- One sheet of a servo motor's stator stack; 840,000 a year, on a press of 630 kN.
- Inside turns a six-pole magnet rotor, 69 mm across, with a running gap of 0.5 mm. Mean gap flux 0.274 T, reversing at up to 300 Hz.
- Outside: a housing bore of 105 M7, in which the stack must grip by at least 0.10 mm.
- Winding: nine equal coils, each spanning a full pole, with one coil side to a slot. A side is 66 wires of 1.09 mm over the enamel, drawn in one at a time by hand.
- Each slot also holds a 0.25 mm liner and a 0.5 mm wedge behind its mouth.
- A 4 mm dowel comes through the housing, parallel to a line through the axis and 4.5 mm beside it. Its tip lies 49.5 mm from the axis along that line.

Flux that runs through 300 cycles a second calls for thin electrical steel, so I use 0.5 mm M400-50A. A progressive die suits the number. The cut edge is about 1,240 mm, and x 0.5 mm x 350 MPa it takes 217 kN, well inside the press.

Nine coils with one side to a slot make 18 slots. The teeth are parallel, 3.2 wide: 12.2 mm of bore x 0.274 T / 3.2 mm = 1.05 T. The yoke behind the slots is 4 mm and carries about 1.26 T.

The slots have round bottoms, so the liner lies against them without a crease. Inside liner and wedge 107 mm² are left, which the wires fill to nearly three quarters by their squares. The 2.6 mm mouth lets single wires through.

The outside is 105.1 for the grip. The dowel's notch lies behind a tooth, where it costs the yoke least; it is 4.15 wide and 0.3 deeper than the dowel reaches. Its corners leave 3.3 mm of iron to the slots on either side, so the yoke's flux rises to about 1.5 T there, which this steel still carries.

The part in build123d (millimetres):

```python
"""Stator lamination."""

from math import cos, radians, sin, tan
from build123d import *

FRAME = 115
DOWEL, DOWEL_LENGTH = 4, 8  # ISO 2338 m6 in H7; it clocks the stator, and is shut in between the stack and the nameplate
KEY_DOWEL_HIGH = 4.5
DOWEL_PLAY = 0.15
STATOR_D, STATOR_BORE, STATOR_SHRINK = 105, 70, 0.1  # the seat is M7, so this is the least interference
STATOR_SHEET = 0.5
SLOTS, FIRST_SLOT = 18, 5
SLOT_PITCH = 360 / SLOTS
TOOTH, SLOT_MOUTH, SLOT_SHOULDER, SLOT_BOTTOM = 3.2, 2.6, 35.9, 48.5
SLOT_CENTRE = (SLOT_BOTTOM + TOOTH / 2) / (1 + sin(radians(SLOT_PITCH / 2)))
SLOT_RADIUS = SLOT_BOTTOM - SLOT_CENTRE


def slope(length, angle):
    return length * tan(radians(angle))


def polar(r, angle):
    return r * cos(radians(angle)), r * sin(radians(angle))


def slot_side(u, inset=0.0):
    """Half the width of a stator slot at u from the axis."""
    return slope(u, SLOT_PITCH / 2) - (TOOTH / 2 + inset) / cos(radians(SLOT_PITCH / 2))


def slot_sketch(start, inset=0.0):
    """A round-bottomed slot on the X axis between parallel teeth, from start outward."""
    u, v = polar(SLOT_RADIUS - inset, 90 + SLOT_PITCH / 2)
    with BuildSketch() as slot:
        with BuildLine():
            Polyline((SLOT_CENTRE + u, v), (start, slot_side(start, inset)), (start, -slot_side(start, inset)), (SLOT_CENTRE + u, -v))
            ThreePointArc((SLOT_CENTRE + u, -v), (SLOT_BOTTOM - inset, 0), (SLOT_CENTRE + u, v))
        make_face()
    return slot.sketch


NOTCH_ANGLE, NOTCH_FLOOR = 180 - FIRST_SLOT, FRAME / 2 - DOWEL_LENGTH - 0.3  # the dowel's notch lies behind a tooth

slot = slot_sketch(SLOT_SHOULDER)
with BuildPart() as lamination:
    with BuildSketch():
        Circle((STATOR_D + STATOR_SHRINK) / 2)
        Circle(STATOR_BORE / 2, mode=Mode.SUBTRACT)
        with PolarLocations(0, SLOTS):
            add(slot, mode=Mode.SUBTRACT)
        with PolarLocations(SLOT_SHOULDER, SLOTS):
            Rectangle(4, SLOT_MOUTH, mode=Mode.SUBTRACT)
        with PolarLocations(0, 1, NOTCH_ANGLE):
            with Locations((NOTCH_FLOOR, -KEY_DOWEL_HIGH)):
                Rectangle(DOWEL, DOWEL + DOWEL_PLAY, align=(Align.MIN, Align.CENTER), mode=Mode.SUBTRACT)
    extrude(amount=STATOR_SHEET)

result = lamination.part
```
